A 4 mm cable runs along the axis of a wheel drive, from the turning wheel flange to a slip ring, through a hollow motor shaft of 14 mm bore that spins the other way, 3,060 rpm faster than the cable. A tube must shield the cable and turn the slip ring with the wheel. It is held in an 11 mm bore, 6 mm deep, that opens in the flange's outer face; the slip ring's stub ends 163 mm inboard of that face and is coupled by a soft hose of 7 mm bore; four tubes are needed a year.

The cable must never touch the fast shaft, so the tube has to be stiff and straight and needs room all round. An outside of 12 mm leaves 1 mm to the shaft, and a bore of 8 mm lets the 4 mm cable through easily. I turn it from 7075-T6, which is light and stiff at a wall of 2 mm.

One end is 11.05 mm across over 6 mm and is pressed into the flange, where its shoulder sets the depth. The tube is 157 mm long, which leaves 6 mm to the slip ring's stub. The hose bridges this gap and forgives a small misalignment, so the slip ring's bearings are not forced.

The other end is a nipple, 9.6 mm across and 10 mm long, over which the hose is stretched. It grips firmly enough for the slip ring's slight drag. A chamfer at the flange end of the bore spares the cable's sheath.

CAD program (build123d, mm):

```python
"""Cable tube. Turns with the wheel, keeps the hub's cable off the rotor and drives the slip ring through a soft hose.
z runs outward from the nipple's free end at 0 to the flange's outer face at 157."""

import math
from build123d import *

LEAD_IN = 0.5
BODY_HALF = 166
PILOT_L = 16
FLANGE_WEB = 8
REDUCER_SEAT = 251
REDUCER_OUTZ = 25
OUTPUT_FACE = REDUCER_SEAT + REDUCER_OUTZ
BRAKE_FACE = BODY_HALF - PILOT_L
PILLAR_L = 35
TAIL_FACE = BRAKE_FACE - PILLAR_L
TUBE_D, TUBE_BORE, TUBE_SEAT, TUBE_SEAT_L, TUBE_FROM = 12, 8, 11, 6, TAIL_FACE + 12
NIPPLE_D = 9.6
NIPPLE_L = 10
TUBE_L = OUTPUT_FACE + FLANGE_WEB - TUBE_FROM


def outline(*corners):
    """Half section of a turned piece: (radius, height) or (radius, height, chamfer)."""
    points = []
    for k, (r, z, *edge) in enumerate(corners):
        for other in (corners[k - 1], corners[(k + 1) % len(corners)]) if edge else ():
            share = edge[0] / math.dist((r, z), other[:2])
            points.append((r + (other[0] - r) * share, z + (other[1] - z) * share))
        if not edge:
            points.append((r, z))
    return points


def section(points):
    with BuildSketch(Plane.XZ) as sketch:
        with BuildLine():
            Polyline(*points, close=True)
        make_face()
    return sketch.sketch


CABLE_TUBE = outline((TUBE_BORE / 2, 0), (NIPPLE_D / 2, 0, 0.3), (NIPPLE_D / 2, NIPPLE_L), (TUBE_D / 2, NIPPLE_L, LEAD_IN), (TUBE_D / 2, TUBE_L - TUBE_SEAT_L),
                     (TUBE_SEAT / 2 + 0.025, TUBE_L - TUBE_SEAT_L), (TUBE_SEAT / 2 + 0.025, TUBE_L, 0.3), (TUBE_BORE / 2, TUBE_L, LEAD_IN))

with BuildPart() as tube:
    revolve(section(CABLE_TUBE), Axis.Z)

result = tube.part
```
